This part holds the front swivel castor under the steel chassis of a 300 kg floor-cleaning robot; 800 are needed a year. Measured from the swivel axis at the castor's mounting face, the castor's plate is 72 mm long and 100 wide with M8 clearance holes at ±24 and ±37, and the chassis' flat underside is 102 above. Two 5 mm cross ribs, their rear faces 14 behind and 34 ahead of the axis, cross from 38 mm above the face upward, and each has a 40 mm wide middle tongue that can be made to rest on this part; two M6 screws in the chassis, 45 behind the axis and 42 to each side, must stay reachable from below. A door sill sends 3.4 kN up and 1.6 kN aft through the wheel's axle, 78 below and 32 behind the datum, on floors wet with detergent.

The sill load turns the castor's plate by 1.6 × 78 + 3.4 × 32 = 234 N m. Over the 48 mm between screw rows that alone is about 2.4 kN a screw, so the part needs a flat floor with stiff sides. A channel gives both: 5 mm mild steel, laser-cut and folded twice, then welded to the chassis and coated with it.

It is 128 mm wide outside. The floor stays flat to 54 mm from the middle, which leaves room for M8 nuts at 37. The legs are 102 mm high and meet the chassis directly.

Slots 5.5 mm wide, open at the top from 38 mm up, let the legs slide over both ribs from below, and the ribs' tongues can then back the floor between the nuts. The rear edge stops 37 mm behind the axis, 8 mm short of the M6 screws' centres, so a driver passes. The front edge runs to 45 mm, to close round the front slot.

The model, in CadQuery:

```python
"""Caster bracket."""

import cadquery as cq

PLATE = 5
CLEAR = {3: 3.4, 4: 4.5, 5: 5.5, 6: 6.6, 8: 9}  # ISO 273, medium
FLOOR = 235
UNDER = FLOOR - PLATE
CASTER_X = 492
CASTER_TOP = 128
CASTER_PLATE, CASTER_SCREWS = (72, 100), [(x, y) for x in (-24, 24) for y in (-37, 37)]
CASTER_HALF = CASTER_PLATE[1] / 2 + 14  # outer face of its bracket's legs
CASTER_RIBS_X, CASTER_RIB_Z = (478, 526), (166, 182)  # two ribs tie that bracket to the rails: their rear faces, their lower edge at the legs and at the ends
CASTER_SLOT = PLATE + 0.5


def channel(xs, half, zs, r):
    """A block between xs and zs, its two lower edges along x rounded."""
    return (
        cq.Workplane("XY", origin=(xs[0], 0, zs[0]))
        .box(xs[1] - xs[0], 2 * half, zs[1] - zs[0], centered=(False, True, False))
        .edges("|X and <Z")
        .fillet(r)
    )


y, height = CASTER_HALF, UNDER - CASTER_TOP
xs = (-CASTER_PLATE[0] / 2 - 1, CASTER_RIBS_X[1] + PLATE + 6 - CASTER_X)

# sheet bent at an inside radius of its thickness
part = channel(xs, y, (0, height), 2 * PLATE).cut(channel(xs, y - PLATE, (PLATE, height), PLATE))

slots = (
    cq.Workplane("XY", origin=(0, 0, CASTER_RIB_Z[0] - CASTER_TOP))
    .pushPoints([(x + PLATE / 2 - CASTER_X, 0) for x in CASTER_RIBS_X])
    .rect(CASTER_SLOT, 2 * y)
    .extrude(height - (CASTER_RIB_Z[0] - CASTER_TOP))
)
screws = cq.Workplane("XY").pushPoints(CASTER_SCREWS).circle(CLEAR[8] / 2).extrude(PLATE)

result = part.cut(slots).cut(screws)
```
